- Job: carries a whole outdoor fuse cutout on its crossarm bracket, from the middle of a porcelain insulator.
- Datum: insulator axis, at the height of the pocket's axis. "Out" is away from the fuse tube.
- Porcelain: a level pocket, 32 mm wide and 24 high with round sides, runs from 8 mm beyond the axis to the surface 40 mm out. It is undercut 2 mm a side between 9 and 19 mm out. Cement fills it to 36 mm out, and must be at least 2 mm thick.
- Bracket: one M12 bolt, 105 mm out and 28 mm below the datum. The mounting face slopes 28° down from the pocket's axis, and lies level on the pole.
- Loads: a tool pulls down with 120 N, 330 mm in front of the bolt. The cutout's weight, at most 74 N, acts about 150 mm in front.
- It may neither turn nor pull out.
- Thirty years of rain and sleet, -40 to +40 °C.
- 40,000 a year.

The bolt must hold about 120 × 0.33 + 74 × 0.15 = 50.7 Nm. The weakest section is beside the bolt hole, at 157 mm³. If it took all of that, it would reach about 320 MPa. S235 would yield there, so the insert is S355, forged in one piece and hot-dip galvanised.

The buried end is a paddle 25 mm wide and 9 thick. Being flat, it cannot turn in the cement. It is 3.5 mm a side wider than the 18 mm rod in front of it, so it cannot pull out either. At least 3 mm of cement remains round the paddle and the rod.

Outside the porcelain the rod becomes a tab, 32 by 8 mm, bent down 28° to lie flat on the bracket. The 14 mm hole clears the M12 bolt and leaves 9 mm of steel on each side and 11 mm at the end. The paddle's sides have 7° of draft, so that it leaves the forging die.

CAD program (CadQuery, mm):

```python
"""Centre insert. A rod, flattened to a paddle that can neither turn in the cement nor leave it, and drawn out into the mounting tab."""

import cadquery as cq

FORGE_DRAFT = 7
PADDLE_HALF, PADDLE_T = [(-5, 12.5, 4), (16, 12.5, 5), (27, 5, 3)], 9  # the centre insert's buried end
ROD_D, TAB_X, TAB_ANGLE, TAB_L, TAB_T = 18, 52, 28, 78, 8
TAB_ROOT_W, TAB_FLARE = 17, 6  # the tab is narrower where it leaves the rod
TAB_W, TAB_HOLE, TAB_HOLE_AT = 32, 14, 60  # M12 bolt of an IEEE C37.42 crossarm bracket


def outline(corners):
    """A face through corners, rounded where they have a radius."""
    points = [c[:2] for c in corners]
    face = cq.Sketch().polygon(points + points[:1])
    for x, y, *radius in corners:
        if radius:
            face.reset().vertices(cq.selectors.NearestToPointSelector((x, y, 0))).fillet(radius[0])
    return face.reset()


def both_sides(half):
    """The corners of a plan that is symmetric about the x axis."""
    return [(x, -y, *radius) for x, y, *radius in half] + half[::-1]


def forged_flat(plan, thickness):
    """A flat forging about its parting at z = 0, drafted and rounded."""
    return (
        cq.Workplane("XY")
        .placeSketch(outline(both_sides(plan)))
        .extrude(thickness / 2, taper=FORGE_DRAFT)
        .mirror("XY", union=True)
        .faces("<Z or >Z")
        .edges()
        .fillet(1.5)
    )


drilled = True

r = ROD_D / 2
rod = (
    cq.Workplane("XY")
    .placeSketch(outline([(3, 0), (TAB_X + 5, 0), (TAB_X + 3, r, 4), (24, r, 8)]))
    .revolve(360, (0, 0, 0), (1, 0, 0))
)

tab = (
    cq.Workplane("YZ")
    .slot2D(TAB_ROOT_W, TAB_T)
    .workplane(offset=TAB_FLARE)
    .slot2D(TAB_W, TAB_T)
    .workplane(offset=TAB_L - TAB_FLARE)
    .slot2D(TAB_W, TAB_T)
    .loft(ruled=True)
)
if drilled:
    tab = tab.cut(
        cq.Workplane("XY").center(TAB_HOLE_AT, 0).circle(TAB_HOLE / 2).extrude(TAB_T, both=True)
    )
tab = tab.rotate((0, 0, 0), (0, 1, 0), TAB_ANGLE).translate((TAB_X, 0, 0))

result = rod.union(forged_flat(PADDLE_HALF, PADDLE_T)).union(tab)
```
